The output diode of a fanless power supply loses 4 W. This part carries that heat to the aluminium case wall and ties the circuit board to the wall. Datum: board face (z), the diode's mounting face (x, diode on the negative side) and the diode's centre line (y); mm.

- Case wall: z 31.98, parallel to the board, 1.52 thick. M3 × 6 countersunk screws come through it at x −3.5, y −21.1 and −5.3.
- Board: 1.6 thick. M3 × 6 screws come through it at x 3, y −23.6 and 5.4.
- Diode: insulated TO-220, 10.2 wide, 4.7 thick, top at z 19.8, hole at z 16.5. Its M3 screw reaches 6 past the mounting face, and a screwdriver must get to it from the diode's side.
- Inside, the case ends at y 12.8.
- Temperature drop from diode to wall, without the joints: 3 K at most.

Every screw here ends in this part, so it needs metal to thread as well as a path for heat. A folded sheet angle of 1.5 mm gives neither: it would drop about 10 K. An extruded 6063 section gives both, and a saw cuts it to length.

The web is 6 mm thick and 40 mm long, but the diode heats only 10 mm of that length, near one end. From the diode's hole to the wall is 15.5 mm, on which the heat fans out at about 45° to a width of 31 mm, or 20 mm on average. So the drop is about 4 × 0.0155 / (200 × 0.006 × 0.020) = 2.6 K, within the 3 K. The same 6 mm takes the diode's screw in full thread, and the board's screws in its end face.

At the wall a head 4.5 mm thick reaches 8 mm out over the diode. It widens the contact to 14 × 40 mm and holds the wall screws. Its underside is at z 27.5, 11 mm above the diode's screw, so a screwdriver passes below it. The blind holes are drilled 1.5 mm deeper than their thread, for the tap's lead.

The part in CadQuery (millimetres):

```python
"""Diode heat bar. One end is on y = 0, which puts the diode's centre line at y = 29.6."""

import cadquery as cq

WIDTH = 40
WALL = 1.52
SIDE = WIDTH / 2 - WALL
M3 = 3
M3_CORE = 2.5
TAP_LEAD = 1.5
BOARD_T = 1.6
BOARD_Y = -15.1
BOARD_TOP = BOARD_Y + BOARD_T
BAR_WEB, BAR_HEAD, BAR_HEAD_T, BAR_SCREW = 6, 8, 4.5, 3.5
BAR_H = SIDE - BOARD_TOP
DIODE_BAR = {"from": 82, "to": 122, "wall": (90.5, 106.3), "board": (88, 117), "device": 111.6}
DEVICE_HOLE_Z = 16.5


def bar_section():
    """The extruded section; the diode's face is on x = 0."""
    under = BAR_H - BAR_HEAD_T
    return [(0, 0), (BAR_WEB, 0), (BAR_WEB, BAR_H), (-BAR_HEAD, BAR_H), (-BAR_HEAD, under), (0, under)]


bar = DIODE_BAR
length = bar["to"] - bar["from"]

heat_bar = (
    cq.Workplane("XZ")
    .polyline(bar_section())
    .close()
    .extrude(-length)
    .edges("|Y and (<X or >X or <Z)")
    .fillet(0.4)
    .edges(cq.selectors.NearestToPointSelector((0, length / 2, BAR_H - BAR_HEAD_T)))
    .fillet(0.8)
)

# M3 holes through the head, for the wall screws
wall_holes = (
    cq.Workplane("XY", origin=(0, 0, BAR_H))
    .pushPoints([(-BAR_SCREW, z - bar["from"]) for z in bar["wall"]])
    .circle(M3 / 2)
    .extrude(-(BAR_HEAD_T + 1.5))
)

# Blind M3 threads for the board, with the core drilled deeper
board_points = [(BAR_WEB / 2, z - bar["from"]) for z in bar["board"]]
board_threads = cq.Workplane("XY").pushPoints(board_points).circle(M3 / 2).extrude(6)
board_cores = cq.Workplane("XY").pushPoints(board_points).circle(M3_CORE / 2).extrude(6 + TAP_LEAD)

# M3 hole through the web, for the device
device_hole = (
    cq.Workplane("YZ")
    .center(bar["device"] - bar["from"], DEVICE_HOLE_Z)
    .circle(M3 / 2)
    .extrude(BAR_WEB + 1.5)
)

result = heat_bar.cut(wall_holes).cut(board_threads).cut(board_cores).cut(device_hole)
```
